When a wound transformer core is laid in its mould, something must hold the coils away from the mould's faces while liquid silicone is poured, and it then stays in the casting for good.

Use the coil's axis as datum. The taped coil has a radius of 11.85 mm. The mould's floor is 20 mm below the axis, and its two walls stand 15.875 mm to either side. Wires and splices lie on top of the coil, from 11 mm above the axis, and must stay free. The core weighs about 1.6 kg and rests on four of these, one per coil, so each carries some 4 N.

The finished jacket is insulation for 0.72 kV, is twisted by hand when the unit is fitted, and may not leak along this piece. Annual need: 8,000.

Whatever stays in the jacket becomes part of the insulation, so I use cured silicone: the poured rubber bonds to it, and it twists with the rest. It is die-cut from 4 mm sheet, which makes the whole outline in one stroke.

The shape is a saddle. A foot 14 mm wide stands on the floor and leaves 8.15 mm under the coil. Both sides reach the walls, which centres the coil with 4.03 mm at each side. They touch only over a 2 mm high tip and taper away above and below, so that the liquid can flow round them.

The arms end 6 mm above the axis, where the opening is 20.4 mm wide against the coil's 23.7 mm. The saddle therefore snaps on from below, stays there while the core is lowered in, and keeps clear of the wires on top.

The model, in OpenSCAD:

```openscad
// Spacer. A saddle that stands on the mould's floor and spans its walls, so that 4 mm of rubber cover the coil; it stays in the body.

$fn = 96;

INCH = 25.4;
WIDTH = 6.5 * INCH;
HEIGHT = 40;
WINDOW_W = 4 * INCH;
MID = HEIGHT / 2;
TAPE = 0.2;
WIRE = 0.7;
LAYERS = 3;
COIL_R = 9.55;
COIL_OUT = COIL_R + LAYERS * WIRE;
SPACER_T = 4;
SPACER_FOOT = 14;
SPACER_TIP = 2;
SPACER_TOP = 6;

wall = (WIDTH - WINDOW_W) / 4;
right = [
    [SPACER_FOOT / 2, -MID],
    [wall - 1, -SPACER_TOP],
    [wall, -SPACER_TIP / 2],
    [wall, SPACER_TIP / 2],
    [wall - 1, SPACER_TOP]
];
left = [for (i = [len(right) - 1 : -1 : 0]) [-right[i][0], right[i][1]]];

module coil() {
    circle(r = COIL_OUT + TAPE);
}

module spacer() {
    rotate([90, 0, 90])
        linear_extrude(height = SPACER_T, center = true)
            difference() {
                polygon(concat(right, left));
                coil();
            }
}

spacer();
```
